Behind a walking robot's shin, two push rods work the ankle in the open. A cover is wanted for the frame between them and for the leg just above the ankle.

Datum: the knee axis at y = 0, z = 0; rear is +y, and x runs across.
1. The frame's rear face is at y = 40, with an M3 thread at x = 0, z = −172.
2. Lower down, the frame's flanks are at x = ±22, with M3 threads at y = 14, z = −285.
3. Two cranks swing beside the frame above z = −276, from x = ±25.6 outwards. The 8 mm rods run at x = ±41.
4. Two drums of 40 mm radius lie across the leg at y = −6, above z = −255.
5. A front cover ends at y = 5.
6. The foot needs the space below z = −312.
7. It is painted to match the other covers. 400 a year.

The cranks leave only a narrow path up the back of the leg, while the ankle wants covering all round. So the part is a strip 48 mm wide that runs into a cuff at its foot.

The strip's edges at x = ±24 clear the cranks by 1.6 mm. It lies behind the frame and stands on a 10 mm boss at its one screw. The cuff starts at z = −276, below the cranks, ends at z = −310 and is held by a screw on each flank. Its front edge leaves a 0.3 mm seam to the front cover.

The strip's screw points forwards and the cuff's screws point sideways. A mould would need slides for those side bosses. At 400 a year I sinter the cover in PA12, which needs no tool. The wall is 2.5 mm, and each screw clamps a 2 mm floor. The surface is sanded and painted.

CAD program (build123d, mm):

```python
"""Calf cover. A strip between the two ankle rods, with a cuff at its foot."""

import math
from functools import cache
from build123d import *

LEFT, RIGHT = 1, -1
SIDES = {LEFT: "left", RIGHT: "right"}
WALL, SEAM = 2.5, 0.3
TORSO_ROWS = ((855, -112, 112, -101, 100, 3.2), (900, -122, 122, -110, 112, 3.2), (984, -130, 130, -119, 120, 3.3),
              (1030, -131, 131, -122, 122, 3.3), (1100, -130, 130, -124, 124, 3.3), (1190, -138, 138, -125, 127, 3.3),
              (1265, -149, 149, -122, 127, 3.4), (1330, -149, 149, -110, 120, 3.4), (1365, -148, 148, -94, 108, 3.4),
              (1383, -142, 142, -78, 98, 3.2), (1397, -120, 120, -64, 88, 2.8), (1412, -86, 86, -53, 74, 2.4),
              (1425, -54, 54, -47, 56, 2.1))
HEAD_ROWS = ((1450, -40, 40, -88, 15, 2.6), (1462, -57, 57, -97, 38, 2.7), (1490, -70, 70, -102, 68, 2.7),
             (1540, -80, 80, -106, 90, 2.7), (1600, -85, 85, -106, 98, 2.7), (1640, -82, 82, -99, 93, 2.6),
             (1668, -68, 68, -81, 77, 2.4), (1684, -42, 42, -50, 52, 2.2), (1690, -6, 6, 1, 15, 2))
UPPER_ARM_ROWS = ((-163, -42, 42, -44, 44, 2.1), (-110, -45, 45, -52, 52, 2.5), (-60, -47, 47, -62, 62, 2.9),
                  (-20, -48, 50, -67, 67, 3.1), (5, -47, 50, -67, 67, 3.1), (25, -41, 44, -64, 64, 3.1),
                  (40, -28, 31, -55, 55, 3.1), (48, -13, 15, -38, 38, 2.7), (50, -4, 5, -16, 16, 2.2))
ELBOW_ROWS = ((-311, -10, 42, -5, 5, 3), (-305, -22, 47, -22, 22, 4), (-291, -36, 50, -36, 36, 5), (-270, -41, 51, -41, 41, 5),
              (-235, -41, 51, -41, 41, 3.8), (-200, -41, 49, -42, 42, 2.8), (-158, -42, 42, -44, 44, 2.1))
FOREARM_ROWS = ((-272, -32, 32, -36, 36, 3.4), (-200, -35, 35, -39, 39, 3), (-150, -38, 38, -41, 41, 2.5), (-108, -40, 40, -42, 42, 2.1))
THIGH_ROWS = ((-388, -41, 43, -56, 30, 5), (-335, -43, 50, -63, 32, 5), (-280, -44, 57, -67, 35, 4.4), (-195, -47, 65, -70, 56, 3.8),
              (-116, -52, 74, -75, 72, 4), (-60, -50, 79, -79, 78, 4.8), (0, -32, 80, -79, 79, 5), (30, -16, 79, -72, 72, 5),
              (55, 0, 76, -54, 54, 5), (70, 14, 71, -32, 32, 5), (77, 28, 60, -7, 7, 4))
SHIN_ROWS = ((-328, -29, 29, -34, 26, 3.4), (-280, -35, 35, -52, 38, 3.8), (-215, -41, 41, -64, 46, 4.6), (-130, -43, 43, -66, 46, 4.6),
             (-70, -45, 45, -60, 40, 3.6), (-38, -44, 44, -52, 34, 3.2), (-20, -31, 31, -43, 30, 3.2), (2, -19, 19, -32, 26, 3.2))
HEAD_SEAM = 8
SHIN_SEAM = 5
DRAFT = 1.5
PARTINGS = {TORSO_ROWS: ("Y", 0), HEAD_ROWS: ("Y", HEAD_SEAM), UPPER_ARM_ROWS: ("Y", 0), ELBOW_ROWS: ("Y", 0), FOREARM_ROWS: ("X", 0),
            THIGH_ROWS: ("Y", 0), SHIN_ROWS: ("Y", SHIN_SEAM)}  # of the moulded skins
X, Y, Z = Vector(1, 0, 0), Vector(0, 1, 0), Vector(0, 0, 1)
WAYS = {"X": X, "Y": Y, "Z": Z}
PLANES = {"X": Plane.YZ, "Y": Plane.XZ, "Z": Plane.XY}  # a sketch across X is in (y, z), across Y in (x, z)
FAR = 2000
CLEAR = {2: 2.4, 2.5: 2.9, 3: 3.4, 4: 4.5, 5: 5.5, 6: 6.6, 8: 9}
COUNTERBORE = {2: 4.4, 2.5: 5.2, 3: 6.5, 4: 8, 5: 9.5, 6: 11}


def polar(r, angle, about=(0, 0)):
    return about[0] + r * math.cos(math.radians(angle)), about[1] + r * math.sin(math.radians(angle))


def circle_of(d, count, start=None, about=(0, 0)):
    """A bolt circle; it straddles the x axis unless a start angle is given."""
    return [polar(d / 2, (180 / count if start is None else start) + 360 * k / count, about) for k in range(count)]


def spot(axis, point, level):
    return PLANES[axis].from_local_coords(point[:2]) + WAYS[axis] * level


def outline(*corners):
    """A polygon; a third number rounds that corner."""
    with BuildSketch() as sketch:
        Polygon(*(c[:2] for c in corners), align=None)
        for radius in sorted({c[2] for c in corners if len(c) > 2}):
            places = [Vector(c[:2]) for c in corners if c[2:] == (radius,)]
            fillet([v for v in sketch.vertices() if any((Vector(v) - p).length < 1e-4 for p in places)], radius)
    face = sketch.sketch.face()
    return Sketch([face if face.normal_at().Z > 0 else -face])


def block(u0, u1, v0, v1, radius=0):
    return outline(*((u, v, radius) if radius else (u, v) for u, v in ((u0, v0), (u1, v0), (u1, v1), (u0, v1))))


def disc(d, *points):
    with BuildSketch() as sketch:
        with Locations(*(p[:2] for p in points or [(0, 0)])):
            Circle(d / 2)
    return sketch.sketch


def pad(sketch, axis, start, end, mode=Mode.ADD):
    """Extrudes a sketch along an axis, from one level to another."""
    faces = [Pos(WAYS[axis] * min(start, end)) * (PLANES[axis] * face) for face in sketch.faces()]
    return extrude(faces, abs(end - start), dir=WAYS[axis], mode=mode)


def cut(sketch, axis, start=-FAR, end=FAR):
    pad(sketch, axis, start, end, Mode.SUBTRACT)


def keep(sketch, axis, start=-FAR, end=FAR):
    pad(sketch, axis, start, end, Mode.INTERSECT)


def holes(d, points, axis, start=-FAR, end=FAR):
    cut(disc(d, *points), axis, start, end)


def turned(*profile, mode=Mode.ADD, at=Location()):
    """Revolves a profile of (diameter, z) about z."""
    section = Plane.XZ * outline(*((p[0] / 2, *p[1:]) for p in profile)).face()
    return revolve(at * section, Axis.Z.located(at), mode=mode)


def facing(point, way):
    return Plane(origin=point, z_dir=way).location


def evened(rows, count):
    """Rows at even steps, on curves that pass through the given ones and never overshoot them."""
    steps = [math.hypot(b[0] - a[0], max(abs(v - u) for u, v in zip(a[1:5], b[1:5]))) for a, b in zip(rows, rows[1:])]
    rates = [[(v - u) / h for u, v in zip(a, b)] for a, b, h in zip(rows, rows[1:], steps)]
    slopes = [rates[0], *([2 * p * q / (p + q) if p * q > 0 else 0 for p, q in zip(a, b)] for a, b in zip(rates, rates[1:])), rates[-1]]
    out = []
    for i in range(count):
        s, k = i * sum(steps) / (count - 1), 0
        while k < len(steps) - 1 and s > steps[k]:
            s, k = s - steps[k], k + 1
        t, h = s / steps[k], steps[k]
        out.append([(1 + 2 * t) * (1 - t) ** 2 * a + t * (1 - t) ** 2 * h * p + t * t * (3 - 2 * t) * b + t * t * (t - 1) * h * q
                    for a, b, p, q in zip(rows[k], rows[k + 1], slopes[k], slopes[k + 1])])
    return out


def inset(rows, wall):
    """The rows moved inward, square to the skin."""
    out = []
    for k, row in enumerate(rows):
        a, b = rows[max(k - 1, 0)], rows[min(k + 1, len(rows) - 1)]
        flares = [sign * (b[i] - a[i]) / (b[0] - a[0]) for i, sign in zip((1, 2, 3, 4), (-1, 1, -1, 1))]
        lift = wall * max((m / math.hypot(1, m) for m in flares), key=abs) * min(1, abs(sum(flares)) / 4)
        out.append([row[0] + lift, *(v + sign * (m * lift - wall * math.hypot(1, m)) for v, m, sign in zip(row[1:5], flares, (-1, 1, -1, 1))), row[5]])
    return out


def hoop(z, x0, x1, y0, y1, fullness):
    """One section: 2 is an ellipse, 5 nearly square."""
    points = []
    for u, v in circle_of(2, 24, 90):
        reach = (abs(u) ** fullness + abs(v) ** fullness) ** (-1 / fullness)
        points.append(Vector((x0 + x1 + (x1 - x0) * u * reach) / 2, (y0 + y1 + (y1 - y0) * v * reach) / 2, z))
    return Face(Wire([Edge.make_spline(points, periodic=True, parameters=list(range(25)))]))


def drafted_hoop(axis, seam, z, x0, x1, y0, y1, fullness):
    """One section of a moulded skin: two arches that lean in from the parting."""
    if axis == "X":
        x0, x1, y0, y1 = y0, y1, x0, x1
    across, pull, lean, arches = WAYS["XY"[axis == "X"]], WAYS[axis], math.tan(math.radians(DRAFT)), []
    for wide, deep in ((x1 - x0) / 2, y1 - seam), ((x0 - x1) / 2, y0 - seam):
        points, taper = [], lean * deep
        for u, v in circle_of(2, 24, 0)[:13]:
            reach = (abs(u) ** fullness + abs(v) ** fullness) ** (-1 / fullness)
            points.append(across * ((x0 + x1) / 2 + (wide - taper * v * reach) * u * reach) + pull * (seam + deep * v * reach) + Z * z)
        ends = [(pull * deep * way - across * taper) * math.pi / 12 for way in (1, -1)]
        arches.append(Edge.make_spline(points, ends, parameters=list(range(13)), scale=False))
    return Face(Wire(arches))


@cache
def skin(rows, wall=0):
    """The solid inside a skin, or with a wall the room inside its shell."""
    with BuildPart() as part:
        loft([drafted_hoop(*PARTINGS[rows], *row) if rows in PARTINGS else hoop(*row) for row in inset(evened(rows, 2 * len(rows) + 2), wall)], clean=False)
    return part.part


POST_D = 10
POST_FLOOR = 2


def hollow(rows, posts=(), wall=WALL):
    """Leaves a shell. Each post is (axis, point, level, sign): a screw boss that reaches in to the frame's face at that level."""
    with BuildPart() as room:
        add(skin(rows, wall))
        for axis, point, level, sign in posts:
            holes(POST_D, [point], axis, level, sign * FAR)
    add(room.part, mode=Mode.SUBTRACT)
    if posts:
        bore = turned((0, -1), (CLEAR[3], -1), (CLEAR[3], POST_FLOOR), (COUNTERBORE[3], POST_FLOOR), (COUNTERBORE[3], 90), (0, 90), mode=Mode.PRIVATE)
        add([facing(spot(axis, point, level), WAYS[axis] * sign) * bore for axis, point, level, sign in posts], mode=Mode.SUBTRACT)


SHIN_HEAD = 17
SHIN_FORK = (13, 22)
SHIN_POSTS = {sign: [("X", (y, z), side * x, side) for y, z, x in points for side in (-1, 1)]
              for sign, points in ((-1, ((-26, -48, SHIN_HEAD), (-27, -285, SHIN_FORK[1]))), (1, ((14, -285, SHIN_FORK[1]),)))}
CALF_POST = ("Y", (0, -172), 40, 1)

with BuildPart() as part:
    add(skin(SHIN_ROWS))
    keep(block(-50, 50, -310, -118), "Y", SHIN_SEAM + SEAM, FAR)
    hollow(SHIN_ROWS, [*SHIN_POSTS[1], CALF_POST])
    cut(outline((0, -278), (21, -278, 4), (34, -268, 10), (34, -100), (0, -100)), "X")
    for side in SIDES:
        cut(block(side * 24, side * 60, -276, -100, 5), "Y")

result = part.part
```
